Design the cushion for the middle link of a robot thumb: it grips objects with up to 32 N and passes the pressure to a touch film under it. Distances run along the link from its near pivot, and depths from the link's axis toward the gripping side. The pad's place on the link runs from 12 to 28.4 mm. An aluminium carrier 15.2 mm wide lies there from 12 mm on, with its sides starting at a ledge 4.7 mm deep and its face at 8 mm; an elliptical notch for the thumb's tip, 18.4 mm wide and 3.8 mm deep, ends it at 26.3 mm at the sides and 24.6 mm in the middle. The film on it is 13.6 mm wide, 0.2 mm thick and runs from 13 to 23.9 mm. The link's outside is about 24 mm wide here, and the pad has to continue it. When the thumb bends, its tip folds into the pad's far end over a width of 18 mm and a length of 3.5 mm. The pad is bonded on without heat, for indoor use, 200 times a year.

Two things shape this pad: an unbroken layer over the film, and room for the folding tip.

The gripping face continues the link's rounded outside, 10.4 to 11 mm from the axis. That leaves between 2.2 and 2.8 mm of rubber over the middle of the film; toward its sides the layer thins, to about 2.1 mm at the near corners and 1.5 mm at the far ones. At 32 N the film's 13.6 x 10.9 mm sees about 0.22 MPa, which soft nitrile rubber carries while it still gives way to the object.

On both sides the rubber reaches down past the carrier's face to the ledge. These flanks are up to about 4 mm thick and 3.3 mm high. They bond to the carrier's sides, carry sliding forces and cover the film's edges.

The far end has an elliptical notch, 18.4 mm wide and 3.8 mm deep, so the tip can fold in without squeezing the rubber. The film ends short of it. The pad is pressed in a simple mould, cured alone, and bonded to film and carrier cold.

CAD program (FreeCAD, mm):

```python
"""Thumb middle pad. The link lies along Z from its near pivot, and its gripping side is toward -Y."""

import math
import FreeCAD as App
import Part
from FreeCAD import Vector

THUMB_MIDDLE = 34
THUMB_MIDDLE_SKIN = [(-10, 12.3, 10.8, 12, 3), (9, 12.3, 11, 11.6, 3), (25, 11.6, 10.4, 10.6, 3), (42, 11, 9.8, 10.2, 3)]
START, END = 12, THUMB_MIDDLE - 5.6
LEDGE, LAND, CORE = 4.7, 8, 7.6
NOTCH_HALF, NOTCH = 9.2, 3.8
FILM = 0.2
FAR = 60
ALL = (-FAR, FAR)


def block(x, y, z):
    return Part.makeBox(x[1] - x[0], y[1] - y[0], z[1] - z[0], Vector(x[0], y[0], z[0]))


def even(rows, count):
    """Rows at even steps, on curves that pass through the given ones and never overshoot them."""
    steps = [math.hypot(b[0] - a[0], max(abs(v - u) for u, v in zip(a[1:4], b[1:4]))) for a, b in zip(rows, rows[1:])]
    rates = [[(v - u) / h for u, v in zip(a, b)] for a, b, h in zip(rows, rows[1:], steps)]
    slopes = [rates[0], *([2 * p * q / (p + q) if p * q > 0 else 0 for p, q in zip(a, b)] for a, b in zip(rates, rates[1:])), rates[-1]]
    out = []
    for i in range(count):
        s, k = i * sum(steps) / (count - 1), 0
        while k < len(steps) - 1 and s > steps[k]:
            s, k = s - steps[k], k + 1
        t, h = s / steps[k], steps[k]
        out.append([(1 + 2 * t) * (1 - t) ** 2 * a + t * (1 - t) ** 2 * h * p + t * t * (3 - 2 * t) * b + t * t * (t - 1) * h * q
                    for a, b, p, q in zip(rows[k], rows[k + 1], slopes[k], slopes[k + 1])])
    return out


def oval(angle, power):
    """A point of the unit oval: a circle at power 2, nearly a square at 6."""
    c, s = math.cos(angle), math.sin(angle)
    scale_by = (abs(c) ** power + abs(s) ** power) ** (-1 / power)
    return c * scale_by, s * scale_by


def link_skin(rows):
    """All of a link's skin."""
    sections, count = [], 32
    for z, half, front, back, power in even(rows, 10):
        units = [oval(math.pi / 2 - math.pi * k / 16, power) for k in range(count + 1)]
        points = [Vector(half * u, (back - front) / 2 + (back + front) / 2 * v, z) for u, v in units]
        lead = Vector(half * math.tan(math.pi / 16), 0, 0)
        curve = Part.BSplineCurve()
        curve.interpolate(Points=points, Parameters=[float(k) for k in range(count + 1)], InitialTangent=lead, FinalTangent=lead)
        sections.append(Part.Wire([curve.toShape()]))
    return Part.makeLoft(sections, True, False, False, 8)


def pad_notch():
    outline = Part.Ellipse(Vector(0, 0, 0), NOTCH_HALF, NOTCH + 0.1).toShape()
    notch = Part.Face(Part.Wire([outline]))
    notch.Placement = App.Placement(Vector(0, 0, END + 0.1), App.Rotation(Vector(1, 0, 0), 90))
    return notch.extrude(Vector(0, -FAR, 0))


def make_film():
    """As it lies on its carrier."""
    film = block((0.8 - CORE, CORE - 0.8), (-LAND - FILM, -LAND), (START + 1, END - NOTCH - 0.7))
    corners = [e for e in film.Edges if abs(e.Length - FILM) < 1e-6]
    return film.makeFillet(1, corners)


dome = link_skin(THUMB_MIDDLE_SKIN).common(block(ALL, (-FAR, 1 - LEDGE), (START, END)))
dome = dome.cut(pad_notch())

under = block(ALL, (-LEDGE, FAR), ALL)
under = under.fuse(block((-CORE, CORE), (-LAND, 0), ALL))
under = under.fuse(make_film()).removeSplitter()

result = dome.cut(under)
Part.show(result)
```
